The screw of a hand-wound stage turns in a 20 mm thick aluminium block, in two identical plain bearings that enter from opposite faces. Each also takes thrust in one direction.

1. Seat: one 8 H7 bore right through the block, its mouths chamfered 0.3 mm.
2. Journal: stainless, 4.98 mm.
3. Between the bearings, a friction pad 3.2 mm across rubs on the journal at mid-block and needs 4 mm of free length.
4. Thrust comes from a steel collar 9.5 mm across on one bearing, and from a nut with an 8 mm face on the other.
5. One bearing is also a travel stop: a brass rim with a 10 mm inside and 12 mm outside diameter lands on its face.
6. Thrust is 50 N in use and 600 N when forced. Speed is one or two turns a second, with little or no oil.
7. At most 2 mm may project from the block.

3,000 are needed a year.

Acetal runs on stainless steel almost dry and at this speed hardly warms. At 3,000 a year a mould would hardly pay, so the bush is turned from rod, with seat, shoulder and bore in one chucking.

The sleeve is 8.08 mm outside for a press fit and has a 0.8 mm lead-in at 20 degrees. Pressing closes the bore, so it is made 5.12 mm to end near 5.04 mm, about 0.06 mm over the journal. Each sleeve is 7 mm long, and two of them leave 6 mm in the middle for the pad.

The flange is 12 mm across and 1.5 mm thick. Inside its 0.3 mm chamfer the brass rim lands on a ring from 10 to 11.4 mm, 23.5 mm², with aluminium behind it: 26 N/mm² at 600 N. The nut's 8 mm face lies within the bore's mouth, so it shears the flange, at 600 / (π × 8 × 1.5) = 16 N/mm².

The part in OpenSCAD (millimetres):

```openscad
// Flanged bush. The inner one takes the thrust of the screw's collar, the outer one that of the lock nuts; these also keep them in.

$fn = 96;

EDGE = 0.3;  // chamfer on edges and mouths
BORE = 8;  // H7, the block's bore for the two bushes
FLANGE_D = 12;
FLANGE_T = 1.5;
BUSH_D = BORE + 0.08;  // press fit
BUSH_L = 7;
BUSH_BORE = 5.12;  // it closes to 5.04 when the bush is pressed in
LEAD_IN = 0.8;  // on all that is pressed in
LEAD_IN_ANGLE = 20;
LEAD_IN_DROP = LEAD_IN * tan(LEAD_IN_ANGLE);

// The bush from z = 0 downward, with a lead-in at its lower end, and its flange above.
module bush() {
    r = BUSH_BORE / 2;
    big_r = BUSH_D / 2;
    flange_r = FLANGE_D / 2;

    rotate_extrude()
        polygon([
            [r, -BUSH_L],
            [big_r - LEAD_IN_DROP, -BUSH_L],
            [big_r, LEAD_IN - BUSH_L],
            [big_r, 0],
            [flange_r, 0],
            [flange_r, FLANGE_T - EDGE],
            [flange_r - EDGE, FLANGE_T],
            [r + EDGE, FLANGE_T],
            [r, FLANGE_T - EDGE]
        ]);
}

bush();
```
